- Anchors the lower end of a pair of air springs on a wheel's swing arm.
- Datum: the arm's pivot axis; x runs along the arm to the wheel, 255 mm away.
- Arm: steel box tube with a 2.5 mm wall. Its upper face is 40 mm wide and free from x = 30 to 200.
- Spring bolt axis: parallel to the pivot, at x = 117, 32 mm above that face.
- The two spring eyes stand 10.4 mm apart with the anchor between them. It holds a bought liner bush, 23 mm outside and 10 long.
- Load: up to 5.2 kN, down and toward the wheel at 40° to the face; standing laden, about 2 kN at 25°.
- Road dirt and water. Make 400 a year.

The springs push more along the arm than into it. From a pin 32 mm up, the peak force meets the tube's face about 38 mm on the wheel side, and the standing load 68 mm. A short, even foot would be levered off the thin wall at its back edge. So the foot reaches 65 mm toward the wheel and only 25 mm the other way, and spreads the push along 90 mm of weld.

The thickness is 10 mm, equal to the liner's length, which leaves 0.2 mm to each spring eye. Round the 23 mm hole the head has a radius of 16. The 4.5 mm on each side would carry 5,200 / (2 x 4.5 x 10) = 58 MPa even in a straight pull.

It is a flat profile in S355, laser-cut and tumbled. The hole is reamed after welding, because the heat moves it.

The model, in OpenSCAD:

```openscad
// Arm lug. The origin lies on the arm's upper face, under the spring bolt's axis, 117 mm from the pivot; x runs toward the wheel, y up from the face, z along the bolt.

$fn = 96;

LUG_BASE = 50;
LUG_HIGH = 32;
LUG_R = 16;
LUG_T = 10;
LUG_HOLE = 23;
ARM_LUG_TOE = 65;  // on the arm the lug's foot runs out toward the wheel, and spreads the struts' push along the tube's wall

module lug_profile(toe) {
    difference() {
        // the flanks rise from the ends of the foot and meet the lug's round at a tangent
        hull() {
            polygon([[-LUG_BASE / 2, 0], [toe, 0], [0, LUG_HIGH]]);
            translate([0, LUG_HIGH]) circle(r = LUG_R);
        }
        translate([0, LUG_HIGH]) circle(d = LUG_HOLE);
    }
}

linear_extrude(height = LUG_T, center = true)
    lug_profile(ARM_LUG_TOE);
```
